4,800 a year: a ring that keeps a wheel bearing at its distance from the plate beside it, in the running gear of a tracked robot. The same ring is used at the road wheels and at the track's idler.

It sits loose on a 16.99 mm journal. From the plate's face to the bearing's face is 6.5 mm. The bearing has a 17 mm bore; its inner ring is 24.4 mm outside, and everything beyond that turns and must not be touched.

At the idler the ring is clamped hardest, with up to 20 kN along its axis. It must not yield, or the joint works loose. Water and mud reach it.

Clamp force decides the material. The ring is 22 mm outside with a 17.2 mm bore. Its outer corners have 0.5 mm chamfers, so the face on the plate bears between 17.2 and 21 mm, on 114 mm². At 20 kN that is 175 MPa. The bearing's inner ring is rounded at its bore, by 0.6 to 1 mm, so the other face bears at worst only between 19 and 21 mm, on 63 mm², at 318 MPa. Cold-drawn C45 yields above 400 MPa and carries that; a plastic or soft aluminium ring would not.

The 22 mm outside stays 1.2 mm inside the edge of the bearing's inner ring, so it can't rub on the turning part or its seal. The bore has 0.2 mm of play to slip over the journal by hand.

Length is the one size that matters, since it places the bearing. The ring is turned from cold-drawn bar, parted off and faced to 6.5 mm, then zinc plated.

CAD program (CadQuery, mm):

```python
"""Spacer."""

import cadquery as cq

WHEEL_BEARING_AT = 28
COLLAR_D = 22
SPACER_BORE = 17.2
ARM_T = 5
ARM_GAP = 16.5
ARM_FACE = ARM_GAP + ARM_T
SPACER_L = WHEEL_BEARING_AT - ARM_FACE

lead = 0.5

result = (
    cq.Workplane("XY")
    .circle(COLLAR_D / 2)
    .extrude(SPACER_L)
    .edges("%CIRCLE")
    .chamfer(lead)
    .faces(">Z")
    .workplane()
    .hole(SPACER_BORE)
)
```
